Four pivots let an umbilical's termination swing by 30° on an underwater vehicle while the vehicle hangs from it. Each needs a pin; that makes 48 a year.

Depths run inward from the outer face of the gimbal ring. The ring carries a polymer bush, 14.1 mm bore, from 2 to 12 mm deep, rated for 80 MPa. The lug follows from 12.5 to 24 mm, reamed to 14.00 mm. The lug's inner face is part of a hollow cylinder of 30 mm radius about the umbilical, whose axis is 54 mm deep.

The pin turns in the bush and stays fast in the lug. It goes in from outside and must never work its way out. It carries 3.4 kN across its length, and it must not get closer than 20 mm to the umbilical's axis. Sea water and grit reach it.

One diameter does both jobs: 14.04 mm runs with 0.06 mm of play in the bush and presses into the lug with 0.04 mm of grip. The pin is turned from 316 bar, which needs no coating that could wear off in the bush.

The bush sees 3400/(14 × 10) = 24 MPa of its 80. The pin is bent over the 5.5 mm from the bush's middle to the lug: 18 700/270 = 70 MPa, about a third of 316's yield.

The press fit alone isn't trusted. A 22 mm head stops it going inward, 0.2 mm clear of the ring so that the ring swings freely. A circlip inside the lug stops it coming out.

The lug's inner face is hollow, and under the edge of an 18 mm circlip it comes to 28.6 mm from the umbilical's axis. The groove therefore starts at 28.3. The pin ends 25.3 mm from the axis.

The part in FreeCAD (millimetres):

```python
"""Gimbal pin."""

import FreeCAD as App
import Part
from FreeCAD import Vector

RING_D = 108
GIMBAL_PIN_D = 14

CIRCLIP_Z = RING_D / 2 - 28.3
PIN_R = (GIMBAL_PIN_D + 0.04) / 2

# Radius and z round the turned profile, chamfers included
GIMBAL_PIN = [
    (0, -3),
    (22 / 2 - 1, -3),
    (22 / 2, -3 + 1),
    (22 / 2, -0.2),
    (PIN_R, -0.2),
    (PIN_R, CIRCLIP_Z),       # groove to DIN 471
    (13.4 / 2, CIRCLIP_Z),
    (13.4 / 2, CIRCLIP_Z + 1.1),
    (PIN_R, CIRCLIP_Z + 1.1),
    (PIN_R, CIRCLIP_Z + 3 - 0.6),
    (PIN_R - 0.6, CIRCLIP_Z + 3),
    (0, CIRCLIP_Z + 3),
]

points = [Vector(r, 0, z) for r, z in GIMBAL_PIN]
section = Part.Face(Part.makePolygon(points + [points[0]]))

result = section.revolve(Vector(0, 0, 0), Vector(0, 0, 1), 360)
Part.show(result)
```
